Transistors under a robot joint's drive board give off 3.7 W, which must reach the cast housing past turning parts. Heights count from the housing's deck and radii from the joint's axis: the board's underside is at 25 mm, with a soft pad 29 × 10 mm and 2 mm thick under the transistors, from 21 to 31 mm out; the heat can go into a rib 6.5 mm wide with an M2.5 thread 35.6 mm out, which lies 1.5 mm from the pad's middle, toward the model's +x. A toothed brake disc sweeps to 31.8 mm up to a height of 7.5 mm, a fixed plate at 15 to 17 mm ends 28.6 mm out, and the housing's wall stands at 42.5 mm; 8,000 are needed a year.

The path has to go up outside the disc and then inward over the plate, which is one constant section. So the part is sawn in 29 mm lengths, as long as the pad, from an extruded 6063 profile, which conducts well, and needs only one drilled hole.

The foot is 5.8 mm thick and starts 32.7 mm out, 0.9 mm clear of the disc. A neck leans inward above the disc, and an arm 5 mm thick passes 1 mm over the plate, with its top at 23 mm, right under the pad. The foot's top lies at 18 mm, beside the arm, so the screw goes in from above.

The neck is narrowest: 3.7 × 29 = 107 mm². Taken over all 35 mm of path, it costs 3.7 × 0.035/(200 × 0.000107) = 6 K. The tighter spot is the contact on the rib, about 31 mm² beside the screw's hole, which is bedded in paste. The neck stands 0.4 mm from the plate's edge, which stops the bridge from turning.

The model, in CadQuery:

```python
"""Heat bridge. It takes the heat of transistors and shunts from a gap pad down to a rib of the housing, on which it is bedded in paste. The encoder plate's notch keeps it from turning."""

import cadquery as cq

METRIC = {2: (0.4, 2.4, 3.8, 1.5), 2.5: (0.45, 2.9, 4.5, 2), 3: (0.5, 3.4, 5.5, 2.5), 4: (0.7, 4.5, 7, 3), 6: (1, 6.6, 10, 5)}
STAR_Z = 6
STAR_T = 1.5
PLATE_Z = 15
PLATE_T = 2
BOARD_RISE = 8
BOARD_Z = PLATE_Z + PLATE_T + BOARD_RISE
BRIDGE_X = -1.5
BRIDGE_L = 29
BRIDGE_TIP, BRIDGE_NECK, BRIDGE_FOOT, BRIDGE_BACK, BRIDGE_STEP = 21, 29, 32.7, 38.5, 18
GAP_PAD_T = 2
BRIDGE_H = BOARD_Z - GAP_PAD_T


def heat_bridge_section():
    """A foot outside the brake star, and an arm that reaches in over the encoder plate."""
    over_star = STAR_Z + STAR_T + 1.5
    return [(-BRIDGE_BACK, 0), (-BRIDGE_FOOT, 0), (-BRIDGE_FOOT, over_star), (-BRIDGE_NECK, over_star + 4), (-BRIDGE_NECK, BRIDGE_STEP), (-BRIDGE_TIP, BRIDGE_STEP),
            (-BRIDGE_TIP, BRIDGE_H), (-BRIDGE_FOOT, BRIDGE_H), (-BRIDGE_FOOT, BRIDGE_STEP), (-BRIDGE_BACK, BRIDGE_STEP)]


bridge = (
    cq.Workplane("YZ", origin=(BRIDGE_X, 0, 0))
    .polyline(heat_bridge_section())
    .close()
    .extrude(BRIDGE_L / 2, both=True)
    .copyWorkplane(cq.Workplane("XY", origin=(0, 0, BRIDGE_STEP)))
    .pushPoints([(0, -(BRIDGE_FOOT + BRIDGE_BACK) / 2)])
    .hole(METRIC[2.5][1])
)

result = bridge
```
